Two of these parts, one for each direction, stop a robot's turret at the ends of its swing by backing a block buffer that a 20 mm pin, travelling on a 218 mm radius, runs into with 105 J and about 8 kN, or with about 165 J when the robot's arm is fully stretched. Each stands on a steel flange over two M10 threads, 26 mm apart along the tangent at 218 mm radius; the buffer is 22 mm wide, 44 mm high and 60 mm long, is held by one M6 screw through its foot, and is squeezed by about 35 mm. The slewing bearing reaches 205 mm from the axis, a guard begins at 233 mm, the turning deck is 57 mm above the flange, the pin hangs from it to 7 mm above the flange, and 240 are needed a year.

Each stop must hold a buffer square to a pin that moves on an arc, within a ring-shaped space only 28 mm wide. A length of 20 × 45 mm S235 flat bar fits between bearing and guard, stays 12 mm below the deck and backs the buffer's full height. It needs only sawing, drilling and tapping.

The ends are sawn at 18°, so the block is 69 mm long on its centre line and longer on the outside. With this angle the pin moves straight along the buffer's axis when the buffer is squeezed by about 35 mm, where the force is highest.

Two 11 mm holes take M10 screws. The pin meets the buffer from 7 mm above the flange to its top, so the 8 kN acts about 26 mm up and makes 208 Nm; the farther screw, 47.5 mm from the tipping edge, would need 4.4 kN to hold it alone. As the buffer stands at 18°, 2.5 kN of the force also pushes the block outward and makes about 64 Nm over its long outer edge, only 10 mm from the screws; one screw alone would need 6.4 kN against that. An M10 screw bears several times that, which leaves room for the harder hit of a stretched arm; the buffer's own force in that hit is to be tested. Both ends have an M6 thread, so one piece serves either direction.

CAD program (FreeCAD, mm):

```python
"""Slew stop. Backs a buffer of the turret; tapped at both ends, for either direction.

The origin lies on the flange, 218 mm from the turret's axis; x points outward, y along the tangent and z up.
"""

from math import cos, radians, sin, tan
import FreeCAD as App
import Part
from FreeCAD import Vector

NEAR, FAR = -1, 1  # the block's two ends, along y
SIDES = (NEAR, FAR)
PITCH = {3: 0.5, 4: 0.7, 5: 0.8, 6: 1, 8: 1.25, 10: 1.5, 12: 1.75, 16: 1.5, 20: 1.5, 30: 1.5, 32: 1.5}
CLEAR = {3: 3.4, 4: 4.5, 5: 5.5, 6: 6.6, 8: 9, 10: 11, 12: 13.5}
STOP_RADIUS = 218
SLEW_STOP = (20, 45)
SLEW_STOP_BEVEL = 18
SLEW_STOP_SCREWS = 26

SLEW_STOP_HALF = STOP_RADIUS * tan(radians(SLEW_STOP_BEVEL / 2))
# each hole's mouth and its direction into the block
SLEW_STOP_HOLES = [(Vector(0, way * SLEW_STOP_SCREWS / 2, SLEW_STOP[1]), Vector(0, 0, -1)) for way in SIDES]
SLEW_STOP_ENDS = [
    (
        Vector(0, way * SLEW_STOP_HALF, SLEW_STOP[1] / 2),
        Vector(sin(radians(SLEW_STOP_BEVEL)), -way * cos(radians(SLEW_STOP_BEVEL)), 0),
    )
    for way in SIDES
]


def holes(places, diameter, depth):
    return [Part.makeCylinder(diameter / 2, depth, mouth, direction) for mouth, direction in places]


def tapped(places, size, depth):
    """Blind threads; the core hole runs three pitches deeper."""
    return holes(places, size, depth) + holes(places, size - PITCH[size], depth + 3 * PITCH[size])


x = SLEW_STOP[0] / 2
slant = x * tan(radians(SLEW_STOP_BEVEL))
inner, outer = SLEW_STOP_HALF - slant, SLEW_STOP_HALF + slant
profile = Part.makePolygon([
    Vector(-x, -inner, 0),
    Vector(x, -outer, 0),
    Vector(x, outer, 0),
    Vector(-x, inner, 0),
    Vector(-x, -inner, 0),
])
stop = Part.Face(profile).extrude(Vector(0, 0, SLEW_STOP[1]))
for hole in holes(SLEW_STOP_HOLES, CLEAR[10], SLEW_STOP[1]) + tapped(SLEW_STOP_ENDS, 6, 10):
    stop = stop.cut(hole)

result = stop.removeSplitter()
Part.show(result)
```
